- Dry housing for small electronics at 1,000 m in the sea, where the pressure is 10.1 MPa.
- A plug closes each end. From its seat inward it is Ø53.08 for 8 mm, then Ø51.94 to 16 mm. Its O-ring, 2 mm cord on a Ø48.8 groove floor, lies 10.8 to 13.5 mm in.
- Three radial M3 threads in each plug, 5 mm from the seat, at 90°, 210° and 330°. One plug also has an M4 at 270°, 4.5 mm from its seat, for a zinc anode of Ø18 that lies on both tube and plug.
- Fullest contents: a motor Ø32 x 88 that starts 22 mm from one seat, and a Ø50 circuit board whose inner face lies 21.6 mm from the other.
- Some tubes lie on two edges 44 mm apart, under hose clamps.
- 60 a year.

Length comes from the contents: 22 + 88 + 21.6 = 131.6 mm. At 136 mm, 4.4 mm remains between motor and board for screw heads.

The bore is 52 mm, which squeezes the 2 mm cord by a fifth. With an outside of 60 mm the wall sees 2 x 10.1 x 30² / (30² - 26²) = 81 MPa. Aluminium 6061-T6 yields at about 276 MPa, so a 4 mm wall will do.

The screw holes could cut the O-ring as a plug goes in. Both mouths are therefore opened to 53.2 mm for 8.2 mm, and a 20° ramp leads the ring into its bore behind the holes. The holes then lie on the wet side of the seal. The M3 holes are countersunk, so their screws lie flush.

I turn it from bar and bore it right through in one chucking, so that both seal bores are in line. Hard anodising protects it from the sea, and the anode guards it where that is scratched. Anodising insulates, so a patch of Ø20 round the anode's hole is masked and stays bare. It is wider than the anode, whose rim would otherwise stand on the coating.

CAD program (CadQuery, mm):

```python
"""Pod tube."""

import math
import cadquery as cq

CLEAR = {2.5: 2.7, 3: 3.4, 4: 4.5, 5: 5.5, 6: 6.6, 8: 9, 10: 10.5}
SUNK_HEAD = {3: (6.72, 2), 4: (8.96, 2.5), 5: (11.2, 3), 6: (13.44, 4), 8: (17.92, 5)}  # ISO 10642: head, key
LEAD_IN = 0.5
POD_R = 30
POD_BORE_R = 26
MOUTH_R, MOUTH_L, MOUTH_RAMP = 26.6, 8, 20  # the O-ring passes the screw holes free, and meets its bore on a ramp behind them
CAP_SCREW_Z, CAP_SCREW_ANGLES = 5, (90, 210, 330)
ANODE_Z = 4.5
TUBE_L = 136


def polar(r, angle):
    return r * math.cos(math.radians(angle)), r * math.sin(math.radians(angle))


def pod_mouth(z, way):
    """The corners of a pod's bore, from its end face at z inward along way."""
    ramp = (MOUTH_R - POD_BORE_R) / math.tan(math.radians(MOUTH_RAMP))
    return [
        (MOUTH_R + LEAD_IN, z),
        (MOUTH_R, z + way * LEAD_IN),
        (MOUTH_R, z + way * (MOUTH_L + 0.2)),
        (POD_BORE_R, z + way * (MOUTH_L + 0.2 + ramp)),
    ]


section = [
    *pod_mouth(0, 1)[::-1],
    (POD_R - 0.3, 0),
    (POD_R, 0.3),
    (POD_R, TUBE_L - 0.3),
    (POD_R - 0.3, TUBE_L),
    *pod_mouth(TUBE_L, -1),
]
tube = cq.Workplane("XZ").polyline(section).close().revolve(360, (0, 0), (0, 1))

# The three M3 holes that keep a spigot in a pod's bore, at each end
for angle in CAP_SCREW_ANGLES:
    side = cq.Plane(origin=(*polar(POD_R, angle), 0), xDir=(0, 0, 1), normal=(*polar(1, angle), 0))
    tube = (
        tube.copyWorkplane(cq.Workplane(side))
        .pushPoints([(CAP_SCREW_Z, 0), (TUBE_L - CAP_SCREW_Z, 0)])
        .cskHole(CLEAR[3], SUNK_HEAD[3][0], 90, depth=5)
    )

# The anode's M4 hole
tube = (
    tube.copyWorkplane(cq.Workplane("XZ", origin=(0, -POD_R, 0)))
    .pushPoints([(0, TUBE_L - ANODE_Z)])
    .hole(CLEAR[4], depth=5)
)

result = tube
```
